This housing encloses the belt drive of a rail robot and carries the front ends of its shafts, in rain. Take x from the middle, z from the rail's underside, and depth from the housing's front face. Two 8 mm axles at x ±36, z 50.9 run in 22 x 7 mm bearings and load them with about 85 N each; their 26 mm pulleys fill depths 10 to 30.2. The motor pulley at x 0, z 8.4 ends in a 15 x 5 mm bearing whose front lies at depth 4 and which must slide in at assembly. The belt's idler is set between z 49.4 and 55.4 at x 0, and its 5.7 mm screw head reaches forward to depth 7.9. A flat plate closes the back at depth 33, located by 3 mm dowels at x ±56, z 40 and held by M3 screws at x ±56, z 59 and x ±17, z -4.5. A front plate is held by M4 screws at x ±24, z 26 and x ±14, z 12. Below z 32, 15 mm square uprights occupy x 47.5 to 62.5 on each side, and 8 mm limit switches with 13 mm nuts lie beside the housing at x ±39.5, z 6. Ten a year.

The shafts' distances decide how the belt runs, so all three bearing seats, the dowel holes and the threads for the rear plate are milled from the open side in one set-up. At ten a year, a 6061 block costs less than a casting pattern plus the same machining.

The 9 mm floor holds each axle bearing in a 21.99 mm seat, 7 mm deep, against a 2 mm shoulder with an 18 mm bore. The motor pulley's bearing slides into a 15.01 mm seat with 1 mm of free depth; 2 mm of metal stays closed in front of it against rain.

The outline is 125 mm wide above z 32; below, it tapers from ±44 mm to ±21 mm at the bottom, which clears the uprights and the limit switches. The upper side walls are 11.5 mm thick to take dowels and screws, while top and bottom are 3.5 mm. Between the axles the floor is thinned to 3 mm, which saves weight and clears the idler's screw head; the full 9 mm would foul it by 1.1 mm. A 2.5 mm hole at the lowest point drains the belt room. The finish is black anodising, with the fits masked.

The model, in build123d:

```python
"""Drive housing, drawn lying on its front face: y is the height over the rail's underside (z in the brief and in the names below), and z is the depth."""

import math
from collections import namedtuple
from build123d import *

UP = (0, 0, 1)
RIGHT = (1, 0, 0)
FRONT = (0, -1, 0)
SIDES = (-1, 1)
PITCH = {2.5: 0.45, 3: 0.5, 4: 0.7, 5: 0.8, 6: 1}
Profile = namedtuple("Profile", "size slot lip room straight deep core corner")
P25 = Profile(25, 6.2, 1.6, 13, 4.6, 7.5, 4.2, 1.5)
BAR = P25.size
WHEEL_X = 36
TYRE_D = 52
TYRE_WALL = 4
TYRE_BORE = TYRE_D - 2 * TYRE_WALL
DRUM_D = TYRE_BORE + 0.3  # the wheel's drum, which carries the tyre
FITTED_D = math.sqrt(DRUM_D ** 2 + TYRE_D ** 2 - TYRE_BORE ** 2)  # the tyre, stretched on
AXLE_Z = round(BAR + FITTED_D / 2 - 0.2, 1)  # it flattens by 0.2
Bearing = namedtuple("Bearing", "bore outer width ring seat")
B608 = Bearing(8, 22, 7, 12.5, 21.99)
B696 = Bearing(6, 15, 5, 8.9, 15.01)
MOTOR_Z = 8.4
STUB_FLOAT, STUB_ROOM = 1, (12, 1)  # in the housing, in front of the outer ring and of the inner one
CARRIAGE_HALF = 62.5
HOUSING_TOP = 73
HOUSING_SILL = 32
HOUSING_OUTLINE = [(CARRIAGE_HALF, HOUSING_TOP, 3), (CARRIAGE_HALF, HOUSING_SILL, 3), (44, HOUSING_SILL, 6.5), (21, -9, 4)]  # right half: x, z, radius
BELT_ROOM = [(51, 69.5, 6), (51, 35.5, 5.5), (41.5, 35.5, 2), (20, 4, 6), (8, -5.5, 6)]
HOUSING_L, HOUSING_FLOOR, HOUSING_SKIN = 33, 9, 3
HOUSING_RELIEF, RELIEF_Z = (40, 32, 6), 51  # width, height and corner of the lightened floor
SHOULDER_BORE, LEAD_IN = 18, 0.4
mirrored = lambda *points: [(side * x, y) for x, y in points for side in SIDES]
AXLES = mirrored((WHEEL_X, AXLE_Z))
BLOCK_SCREWS, PLATE_SCREWS, DOWELS = mirrored((56, 59)), mirrored((17, -4.5)), mirrored((56, 40))
DOWEL_SEAT = 2.98
DOWEL_DEEP = 7
HOUSING_TAP = 9
HOUSING_SCREWS = mirrored((24, 26), (14, 12))
DRAIN_D = 2.5  # under the belt
BELT_DRAIN = (0, HOUSING_OUTLINE[-1][1], (HOUSING_FLOOR + HOUSING_L) / 2)


def facing(origin, way, along=None):
    """A location whose z points along way."""
    return Location(Plane(origin, x_dir=along or (RIGHT if abs(way[0]) < 0.5 else UP), z_dir=way))


def tapped_hole(d, depth):
    """A blind thread, drilled three pitches deeper."""
    Hole(d / 2, depth)
    Hole((d - PITCH[d]) / 2, depth + 3 * PITCH[d])


def rounded_outline(points):
    """A sketch through corners given as x, y, radius."""
    with BuildSketch() as outline:
        Polygon(*[(x, y) for x, y, _ in points], align=None)
        for x, y, radius in points:
            if radius:
                fillet(outline.vertices().sort_by_distance((x, y, 0))[0], radius)
    return outline.sketch


def both_halves(half):
    return half[::-1] + [(-x, y, radius) for x, y, radius in half]


def bearing_seat(seat, depth, through):
    """A seat with its lead-in and shoulder."""
    CounterSinkHole(seat / 2, seat / 2 + LEAD_IN, depth, 90)
    Hole(SHOULDER_BORE / 2, through)


def housing_outline():
    return rounded_outline(both_halves(HOUSING_OUTLINE))


def belt_room():
    return rounded_outline(both_halves(BELT_ROOM))


def floor_relief():
    with BuildSketch() as relief:
        with Locations((0, RELIEF_Z)):
            RectangleRounded(*HOUSING_RELIEF)
    return relief.sketch


outline, room, relief = housing_outline(), belt_room(), floor_relief()
with BuildPart() as housing:
    extrude(outline, amount=HOUSING_L, dir=UP)
    extrude(Pos(0, 0, HOUSING_FLOOR) * room, amount=HOUSING_L, dir=UP, mode=Mode.SUBTRACT)
    extrude(Pos(0, 0, HOUSING_SKIN) * relief, amount=HOUSING_FLOOR, dir=UP, mode=Mode.SUBTRACT)
    with Locations(*[(x, y, HOUSING_FLOOR) for x, y in AXLES]):
        bearing_seat(B608.seat, B608.width, HOUSING_FLOOR)
    with Locations((0, MOTOR_Z, HOUSING_FLOOR)):
        CounterBoreHole(STUB_ROOM[0] / 2, B696.seat / 2, B696.width + STUB_FLOAT, B696.width + STUB_FLOAT + STUB_ROOM[1])
    chamfer(housing.edges().filter_by(GeomType.CIRCLE).filter_by(lambda e: abs(e.radius - B696.seat / 2) < 0.01).group_by(Axis.Z)[-1], LEAD_IN)
    with Locations(facing(BELT_DRAIN, FRONT)):
        Hole(DRAIN_D / 2, 5)
    with Locations(*[(x, y, HOUSING_FLOOR) for x, y in HOUSING_SCREWS]):
        Hole(4 / 2, HOUSING_FLOOR)
    with Locations(*[(x, y, HOUSING_L) for x, y in BLOCK_SCREWS + PLATE_SCREWS]):
        tapped_hole(3, HOUSING_TAP)
    with Locations(*[(x, y, HOUSING_L) for x, y in DOWELS]):
        Hole(DOWEL_SEAT / 2, DOWEL_DEEP + 1)

result = housing.part
```
